Seal the joint between a blower's housing and its cast inlet pipe. The air inside is at up to 44 kPa of vacuum and the housing reaches 110 °C.

Both faces are machined flat round a 50 mm port. The housing offers a ring 60 mm in outside diameter and a 12 mm boss round each bolt. The pipe's flange is 68 mm across and has two ears, with M8 bolts 41 mm either side of the port's centre. The bolts must stay tight for years without attention. No loose fibres or oil may get into the air. The job takes 3,000 pieces a year.

A soft gasket would settle under the bolts and let them go slack. I therefore use hard aramid fibre sheet only 0.5 mm thick. It hardly yields, takes the full bolt load and stands 110 °C.

It is cut on a steel-rule die to the flange's outline, 68 mm across the port and 104 mm over the ears. The housing's ring presses on a band 5 mm wide round the 50 mm opening. The ears carry 9 mm holes, so the two M8 bolts keep the gasket centred on the port.

The model, in build123d:

```python
"""Neck gasket."""

from collections import namedtuple
from math import acos, cos, radians, sin, sqrt
from build123d import *

WALL = 4
CLEAR = {5: 5.5, 6: 6.6, 8: 9}
GASKET_SET = 1.2
FIBRE_T = 0.5
AXIS_H, STAGE2_Y, BACK = 200, 56, 51
STAGE1_Y = STAGE2_Y + 2 * BACK
IMPELLER_HALF = 25
GAP = 0.4
CHANNEL_R = 150
LAND = IMPELLER_HALF + GAP
SPIGOT_L = 3
JOINT, FLANGE_BACK = LAND + SPIGOT_L, 21
BOLTS, BOLT_R, LUG_TOP, REAR_BOSS = 7, 189, 36, 17
STEP = 360 / BOLTS
STRIPPER1, STRIPPER2 = 270, 270 - STEP
PORT_R = 25
PAD_ANGLE, PAD_R, PAD_TOP, PAD_THREAD = STRIPPER2 - 180, 120, 56, 16
CAP_SEAT = 45
CAP_T = 6
CAP_SCREW_R = 41
RING_R = 213
RING_FACE = 25
COWL_W = 99
COWL_LEAVES = (156, 229)
COWL_SCREW_S = 26
COWL_SCREW_Z = 13
COWL_SEAT_T = 8
COWL_Z = 2 * BACK + RING_FACE - COWL_W
CASING_L = 182
CASING_END = 5
TIE_R = 41
TIE_ANGLE = 18
PILOT_H = 4
OUTLET_X, OUTLET_DROP, OUTLET_Z, OUTLET_T, ADAPTER_T = -210, 36, -8, 7, 14
FLANGE_T = 6
FLANGE_R = 35
FLANGE_EAR = 11
INLET_Z = -64
NECK_BEND = 46
NECK_L = 138
NECK_FLANGE = 9
ADAPTER_TOP, NECK_TOP = ADAPTER_T + PILOT_H, NECK_L + PILOT_H
FRAME_Y = 206
FRAME_L = 215
FIN_R = 123
DECK = 108
MOTOR_TIE_R = 109
SHIELD_Y, MOTOR_SEAT = FRAME_Y + FRAME_L, STAGE1_Y - FRAME_Y
SHIELD_EAR = 8
HOOD_R = 128
HOOD_T = 1
HOOD_SCREW_Y = 428
BOX_Y = 299
BOX_W = 114
BOX_H = 50
LID_SCREW = 49
GLAND_Y = 25
GLAND_Z = 32
GLAND_X = BOX_W / 2 - 1
BOARD_Y = 10
BOARD_Z = 10
STUD_PITCH = 22
EARTH = (-38, -36, 16)
BOX_FEET = [(x, y) for x in (-24, 24) for y in (-28, 44)]
BASE_H = 29
FOOT_X = 100
FOOT_YS = (192, 214)
SOLE_T = 6.5
PROP_Y = 325
SOLE = AXIS_H - BASE_H
FEET = [(i * FOOT_X, y) for i in (-1, 1) for y in FOOT_YS]


def polar(r, angle, z=0):
    return Vector(r * cos(radians(angle)), r * sin(radians(angle)), z)


def circle_of(r, start, count, z):
    return [polar(r, start + k * 360 / count, z) for k in range(count)]


INLET = polar(CHANNEL_R, STRIPPER1 + STEP / 2)
COWL_SEATS = [Rot(Z=a) * Pos(RING_R, way * COWL_SCREW_S) for a, way in zip(COWL_LEAVES, (1, -1))]
Holes = namedtuple("Holes", "name at out d depth kind")
UP = (0, 0, 1)
DOWN = (0, 0, -1)
HOLES = {
    "front cover": [Holes("rim screws", circle_of(BOLT_R, STRIPPER1, BOLTS, LUG_TOP), UP, CLEAR[6], LUG_TOP - JOINT, "drill"),
                    Holes("cap screws", circle_of(CAP_SCREW_R, PAD_ANGLE, 4, CAP_SEAT), UP, 6, 12, "blind"),
                    Holes("mounting pads", circle_of(PAD_R, PAD_ANGLE, 3, PAD_TOP), UP, 10, PAD_THREAD, "blind")],
    "middle housing": [Holes("rim screws", circle_of(BOLT_R, STRIPPER1, BOLTS, JOINT), UP, CLEAR[6], JOINT - FLANGE_BACK, "drill"),
                       Holes("adapter screws", [(OUTLET_X, p.X - OUTLET_DROP, OUTLET_Z - p.Y) for p in circle_of(TIE_R, -TIE_ANGLE, 2, 0)], (-1, 0, 0), CLEAR[6], OUTLET_T, "drill"),
                       *[Holes("cowl screw", [seat.position + (0, 0, RING_FACE - COWL_SCREW_Z)], polar(1, a), 5, COWL_SEAT_T, "tap") for seat, a in zip(COWL_SEATS, COWL_LEAVES)]],
    "middle cover": [Holes("rim screws", circle_of(BOLT_R, STRIPPER1, BOLTS, BACK), UP, CLEAR[6], BACK - JOINT, "drill"),
                     *[Holes("cowl screw", [seat.position + (0, 0, COWL_Z + COWL_SCREW_Z)], polar(1, a), 5, COWL_SEAT_T, "tap") for seat, a in zip(COWL_SEATS, COWL_LEAVES)]],
    "rear housing": [Holes("rim screws", circle_of(BOLT_R, STRIPPER1, BOLTS, JOINT), UP, 6, JOINT - REAR_BOSS, "tap"),
                     Holes("motor rods", circle_of(MOTOR_TIE_R, 45, 4, MOTOR_SEAT), DOWN, 8, 17, "blind"),
                     Holes("neck screws", [INLET + p for p in circle_of(TIE_R, TIE_ANGLE, 2, INLET_Z)], DOWN, 8, 12.5, "blind"),
                     Holes("foot screws", [(x, -SOLE, STAGE1_Y - y) for x, y in FEET], (0, -1, 0), CLEAR[8], SOLE_T, "drill")],
    "bearing cap": [Holes("cap screws", circle_of(CAP_SCREW_R, PAD_ANGLE, 4, CAP_T), UP, CLEAR[6], CAP_T, "drill")],
    "motor frame": [Holes("eye bolt", [(0, -DECK, 16)], (0, -1, 0), 8, 15, "tap"),
                    Holes("box screws", [(x, -DECK, BOX_Y - FRAME_Y + y) for x, y in BOX_FEET], (0, -1, 0), 5, 11.5, "blind"),
                    Holes("earth screw", [(-24, -DECK, 170)], (0, -1, 0), 5, 10, "blind"),
                    Holes("prop screw", [(0, FIN_R, PROP_Y - FRAME_Y)], (0, 1, 0), 8, 16, "blind")],
    "end shield": [Holes("motor rods", circle_of(MOTOR_TIE_R, 45, 4, SHIELD_EAR), UP, CLEAR[8], SHIELD_EAR, "drill"),
                   *[Holes("fan cover screw", [polar(HOOD_R - HOOD_T, a, HOOD_SCREW_Y - SHIELD_Y)], polar(1, a), 5, 11, "blind") for a in range(0, 360, 90)]],
    "terminal box": [Holes("lid screws", circle_of(LID_SCREW * sqrt(2), 45, 4, BOX_H), UP, 5, 13, "blind"),
                     Holes("box screws", [(x, y, WALL) for x, y in BOX_FEET], UP, CLEAR[5], WALL + GASKET_SET, "drill"),
                     Holes("board screws", [(0, BOARD_Y + y * STUD_PITCH / 2, BOARD_Z) for y in (-1, 1)], UP, 5, BOARD_Z, "tap"),
                     Holes("earth screw", [EARTH], UP, 5, 10, "blind")],
    "adapter": [Holes("adapter screws", circle_of(TIE_R, -TIE_ANGLE, 2, ADAPTER_TOP), UP, CLEAR[6], ADAPTER_TOP, "drill"),
                Holes("counterbores", circle_of(TIE_R, -TIE_ANGLE, 2, ADAPTER_TOP), UP, 11, 10, "flat"),
                Holes("tie screws", circle_of(TIE_R, TIE_ANGLE, 2, ADAPTER_TOP), UP, 6, ADAPTER_TOP, "tap")],
    "neck": [Holes("neck screws", circle_of(TIE_R, 0, 2, 0), DOWN, CLEAR[8], NECK_FLANGE, "drill"),
             Holes("tie screws", [(2 * NECK_BEND + x, 0, NECK_TOP) for x in (TIE_R, -TIE_R)], UP, 6, 16, "blind")],
    "outlet casing": [Holes("tie screws", circle_of(TIE_R, TIE_ANGLE, 2, CASING_L), UP, CLEAR[6], CASING_END, "drill")],
    "inlet casing": [Holes("tie screws", circle_of(TIE_R, -TIE_ANGLE, 2, CASING_L), UP, CLEAR[6], CASING_END, "drill")],
    "port flange": [Holes("tie screws", circle_of(TIE_R, 0, 2, 0), DOWN, CLEAR[6], FLANGE_T, "drill")],
    "shaft": [Holes("end screw", [(0, 0, 0)], DOWN, 10, 23, "blind")],
}
ENTRIES = [(GLAND_X, y, GLAND_Z) for y in (GLAND_Y, -GLAND_Y)]
HOLES["terminal box"] += [Holes("gland seats", [(x + 1, y, z) for x, y, z in ENTRIES], (1, 0, 0), 28, 1, "flat"), Holes("cable entries", ENTRIES, (1, 0, 0), 20, 9, "tap")]


def outline(points):
    """A face through (x, y) corners; a third number rounds that corner."""
    with BuildSketch() as s:
        Polygon(*[p[:2] for p in points], align=None)
        for p in points:
            if len(p) > 2:
                fillet(s.vertices().sort_by_distance((*p[:2], 0))[0], p[2])
    return s.sketch


def port_face(r, ear=FLANGE_EAR):
    """The corners of a two-bolt flange."""
    lean = acos((r - ear) / TIE_R)
    return [(r / cos(lean), 0, ear), (0, r / sin(lean), r), (-r / cos(lean), 0, ear), (0, -r / sin(lean), r)]


face = outline(port_face(FLANGE_R - 1))
thick = FIBRE_T
screws = HOLES["neck"][0].at
d = CLEAR[8]
bore = PORT_R

with BuildPart() as p:
    with BuildSketch():
        add(face)
        with Locations([tuple(at)[:2] for at in screws]):
            Circle(d / 2, mode=Mode.SUBTRACT)
        if bore:
            Circle(bore, mode=Mode.SUBTRACT)
    extrude(amount=thick)

result = p.part
```
